Wanted: the 8-inch propeller that turns anticlockwise seen from above, for a drone weighing up to 5.7 kg on eight rotors. Hover needs about 7 N from each, hard steering about 24 N.

It fits a 5 mm shaft and is clamped between a flat seat 13 mm across and a flanged M5 nut. The shaft stands 14 mm out of the seat and the nut takes 6 of that. Round the seat the motor's bell, 37.5 mm across, lies 1 mm lower and falls away outward. Some of these propellers hang under their motors, so either end of the hub may meet the seat.

Without load the motor reaches 30,240 rpm on a full pack (900 rpm per volt, 33.6 V). Top speed in flight matters less than a quick answer to the throttle, so keep the pitch near 4 inches (102 mm). Blades will hit twigs and get replaced. Production needs 800 a year, before spares.

Propellers are consumables with a twisted form, which calls for injection moulding. Glass-filled nylon, PA6-GF30, is stiff enough to hold its pitch and tough enough for twigs.

Three blades put more area into the fixed 203 mm circle than two. Seen from above, the blade is widest, 20 mm, between 28 and 40 mm radius, and narrows towards the tip. From 40 mm outward the twist keeps close to 102 mm pitch. Thickness falls from 3.4 mm at 10 mm radius to 1.1 at the tip, because the pull of rotation adds up towards the root. A blade of about 2.7 g centred at 46 mm pulls some 1,250 N at 3,167 rad/s; on 24 mm² that is about 52 MPa, roughly half of what this nylon bears when moist.

The hub is 7 mm high, so hub and nut use 13 of the shaft's 14 mm. Both its ends are flat and serve as seats. The bore is 5.1 mm, and the edges are 0.6 mm thick so that they fill.

The part in CadQuery (millimetres):

```python
"""Propeller CCW. Three blades, 203 x 102; seen from above it turns anticlockwise."""

import cadquery as cq

SHAFT_D = 5
PROP_R, PROP_BORE, HUB_D, HUB_H, BLADES = 101.6, SHAFT_D + 0.1, 13, 7, 3
BLADE = [(4, -3.5, 3.5, 2.3, 2.8, 4.2), (10, -5, 5, 2.6, 4.4, 3.4), (18, -8.5, 7.5, 2.5, 6.8, 2.7), (28, -11, 9, 2, 8.2, 2.1), (40, -11, 9, 2, 8, 1.9),
         (55, -9.5, 8, 1.9, 5.2, 1.7), (70, -8, 6.5, 1.7, 3.3, 1.5), (85, -6.5, 5, 1.4, 2.2, 1.3), (96, -5.5, 3.8, 1.2, 1.6, 1.2), (PROP_R, -5, 1.5, 0.9, 1, 1.1)]
BLADE_EDGE = 0.6

sections = []
for r, trail, lead, z, rise, thick in BLADE:
    def on_chord(share, lift):
        return trail + (lead - trail) * share, z + rise * (share - 0.5) + lift
    back = [(0, BLADE_EDGE / 2), (0.35, 0.8 * thick - 0.3), (0.7, thick - 0.35), (0.92, 0.62 * thick - 0.1), (1, BLADE_EDGE / 2)]
    section = (
        cq.Workplane("YZ", origin=(r, 0, 0))
        .spline([on_chord(*p) for p in back])
        .lineTo(*on_chord(1, -BLADE_EDGE / 2))
        .lineTo(*on_chord(0, -BLADE_EDGE / 2))
        .close()
    )
    sections.append(section.val())
blade = cq.Workplane(obj=cq.Solid.makeLoft(sections))

prop = (
    cq.Workplane("XZ")
    .polyline([(0, 0), (HUB_D / 2, 0), (HUB_D / 2 - 0.1, HUB_H), (0, HUB_H)])
    .close()
    .revolve(360, (0, 0), (0, 1))
)
for i in range(BLADES):
    prop = prop.union(blade.rotate((0, 0, 0), (0, 0, 1), i * 360 / BLADES))
prop = prop.cut(cq.Workplane("XY").circle(PROP_BORE / 2).extrude(HUB_H))

result = prop
```
